The battery and wiring behind the robot's column need a left-hand cover. Lengths are from the robot's middle, heights from the deck's top. The outside lies in one plane with the next cover: 133 mm from the centreline at the deck and 93 mm at 253 mm up, where the hood's roof begins. In front runs an upright tube, whose rear edge goes from 112.6 mm behind the middle at the deck to 72.5 mm at the roof. Behind comes a sloping lid, which leaves the deck 322 mm back and leans forward 26 degrees.

The lid's screws sit 14 mm in from the outside, 55 and 215 mm up. The deck's screws come from below, 285 and 130 mm back and 119 mm out. A 19 mm push button goes 143 mm back, 213 mm up, and a stay with an M4 thread waits inside, 102 mm back and 179 mm up. It has to come off for service. 40 a year.

One folded sheet gives the flat outside and both fixing edges. I use 2 mm 5052-H32, which takes a tight bend without cracking, laser cut, folded and powder coated.

The rear edge folds inward by 86 degrees, so that its flange lies flat under the sloping lid. The foot folds in by 99 degrees onto the deck, because the side leans 9 degrees. Both flanges are 18 mm beyond the bend, enough for an M4 clinch nut in a 5.4 mm hole. Two nuts take the lid and two the deck's screws, so nobody has to hold a nut inside a closed hood. The flanges stop short of the corners and don't meet there.

The front edge is plain and stays 0.5 mm behind the tube. Without a flange it would flap when someone presses the button, so the stay's screw goes through a 4.5 mm hole close to it. The button has a 19.2 mm hole.

The part in FreeCAD (millimetres):

```python
"""Left hood side. x runs forward and y to the left from the robot's middle; z runs up from the ground, and the deck's top is at z = 195."""

import math
import FreeCAD as App
import Part
from FreeCAD import Vector

CLEAR = {2: 2.4, 3: 3.4, 4: 4.5, 5: 5.5, 6: 6.6}
CLINCH_HOLE = 5.4
SHEET = 2
CHASSIS_Z, CHASSIS_T = 126, 8
FLOOR = CHASSIS_Z + CHASSIS_T
DECK_Z = 195
HOOD_REAR, HOOD_TOP, HOOD_LEAN, HOOD_FLANGE = -322, 448, 26, 18
HOOD_FEET = [(-285, -119), (-130, -119)]
LID_SCREW_Z = (250, 410)
HOOD_BUTTON, STAY_SCREW = (-143, 408), (-102, 374)
LEAN = 9
COLUMN_X = -116
COLUMN_HALF = 83
REAR_BEVEL = 18
CORNER_D = 20
CORNER_GAP = 0.5
CORNER_U = REAR_BEVEL - CORNER_D / math.sqrt(2)
HOOD_U = CORNER_U - CORNER_D / 2 - CORNER_GAP
FLARE_Z = 500
FLARE = 9


def sin(a):
    return math.sin(math.radians(a))


def cos(a):
    return math.cos(math.radians(a))


def tan(a):
    return math.tan(math.radians(a))


def at_y(y):
    """Profiles in x and z; a positive extrusion runs toward -y."""
    return App.Placement(Vector(0, y, 0), App.Rotation(Vector(1, 0, 0), 90))


def outline(points):
    return Part.Face(Part.makePolygon([*points, points[0]]))


def inset(points, amounts):
    """A clockwise polygon with each side moved in by its amount."""
    lines = []
    for a, b, amount in zip(points, [*points[1:], points[0]], amounts):
        along = (b - a).normalize()
        lines.append((a + Vector(along.y, -along.x, 0) * amount, along))
    return [p + d * ((q - p).cross(e).z / d.cross(e).z) for (p, d), (q, e) in zip([lines[-1], *lines], lines)]


def drill(shape, places, d, depth):
    hole = Part.makeCylinder(d / 2, depth, Vector(0, 0, -depth))
    return shape.cut([hole.transformed(p.toMatrix()) for p in places])


def folded(plane, a, b, angle, t=SHEET):
    """The plane of the face beyond a bend of radius t. The sheet lies on plane, to the right of a to b."""
    along = b - a
    edge = plane * App.Placement(a, App.Rotation(Vector(0, 0, 1), math.degrees(math.atan2(along.y, along.x))))
    centre = 2 * t if angle > 0 else -t
    return edge * App.Placement(Vector(0, 0, 0), App.Rotation(Vector(1, 0, 0), angle), Vector(0, 0, centre))


def bend(plane, a, b, angle, flange, t=SHEET):
    """That bend, and a straight flange beyond it."""
    beyond, length = folded(plane, a, b, angle, t), a.distanceToPoint(b)
    section = outline([Vector(0, 0, 0), Vector(length, 0, 0), Vector(length, 0, t), Vector(0, 0, t)])
    hinge = Vector(0, 0, 2 * t if angle > 0 else -t)
    curve = section.revolve(hinge, Vector(-math.copysign(1, angle), 0, 0), abs(angle))
    plate = Part.makeBox(length, flange, t)
    corners = [e for e in plate.Edges if abs(e.CenterOfMass.y - flange) < 1e-6 and abs(e.CenterOfMass.z - t / 2) < 1e-6]
    plate = plate.makeFillet(3, corners)
    return [s.transformed(beyond.toMatrix()) for s in (curve, plate)]


FLANK = folded(at_y(-COLUMN_HALF), Vector(0, FLARE_Z, 0), Vector(-1, FLARE_Z, 0), FLARE)  # inside of the right-hand hood side, which is mirrored at the end
LID = App.Placement(
    Vector(HOOD_REAR, 0, DECK_Z),
    App.Rotation(Vector(0, -1, 0), Vector(sin(HOOD_LEAN), 0, cos(HOOD_LEAN)), Vector(-cos(HOOD_LEAN), 0, sin(HOOD_LEAN)), "ZXY"),
)


def column_x(u, z):
    """Where the line u ahead of the column's back passes the height z."""
    return COLUMN_X + u / cos(LEAN) + (z - FLOOR) * tan(LEAN)


def flank_y(z, out=SHEET):
    p = FLANK.multVec(Vector(0, 0, out))
    return -p.y + (p.z - z) * tan(FLARE)


def on_flank(x, z):
    p = FLANK.inverse().multVec(Vector(x, -flank_y(z), z))
    return Vector(p.x, p.y, 0)


def flank_spots(points):
    return [App.Placement(Vector(x, -flank_y(z), z), FLANK.Rotation) for x, z in points]


def lid_spots():
    """Places on the lid's inside, where the hood side's flange meets it."""
    return [LID * App.Placement(Vector(flank_y(z) - 14, (z - DECK_Z) / cos(HOOD_LEAN), 0), App.Rotation()) for z in LID_SCREW_Z]


HOOD_BROW = HOOD_REAR + (HOOD_TOP - DECK_Z) * tan(HOOD_LEAN)


def hood_side():
    up = Vector(0, 0, 1)
    rear = math.degrees(FLANK.Rotation.multVec(up).getAngle(LID.Rotation.multVec(up)))
    foot = 90 + FLARE
    corners = [(HOOD_REAR, DECK_Z), (HOOD_BROW, HOOD_TOP), (column_x(HOOD_U, HOOD_TOP), HOOD_TOP), (column_x(HOOD_U, DECK_Z), DECK_Z)]
    a, b, c, d = inset([on_flank(*p) for p in corners], [2 * SHEET * tan(rear / 2), 0.2, 0, 2 * SHEET * tan(foot / 2)])

    def toward(p, q, distance):
        return p + (q - p).normalize() * distance

    side = outline([a, b, c, d]).extrude(Vector(0, 0, SHEET)).transformed(FLANK.toMatrix())
    rear_flange = bend(FLANK, toward(a, b, 30), toward(b, a, 14), -rear, HOOD_FLANGE)
    foot_flange = bend(FLANK, toward(d, a, 4), toward(a, d, 18), -foot, HOOD_FLANGE)
    side = side.multiFuse([*rear_flange, *foot_flange]).removeSplitter()
    side = drill(side, lid_spots(), CLINCH_HOLE, SHEET)
    side = drill(side, [App.Placement(Vector(x, y, DECK_Z + SHEET), App.Rotation()) for x, y in HOOD_FEET], CLINCH_HOLE, SHEET)
    side = drill(side, flank_spots([HOOD_BUTTON]), 19.2, SHEET)
    return drill(side, flank_spots([STAY_SCREW]), CLEAR[4], SHEET)


def make_left_hood_side():
    return hood_side().mirror(Vector(0, 0, 0), Vector(0, 1, 0))


result = make_left_hood_side()
Part.show(result)
```
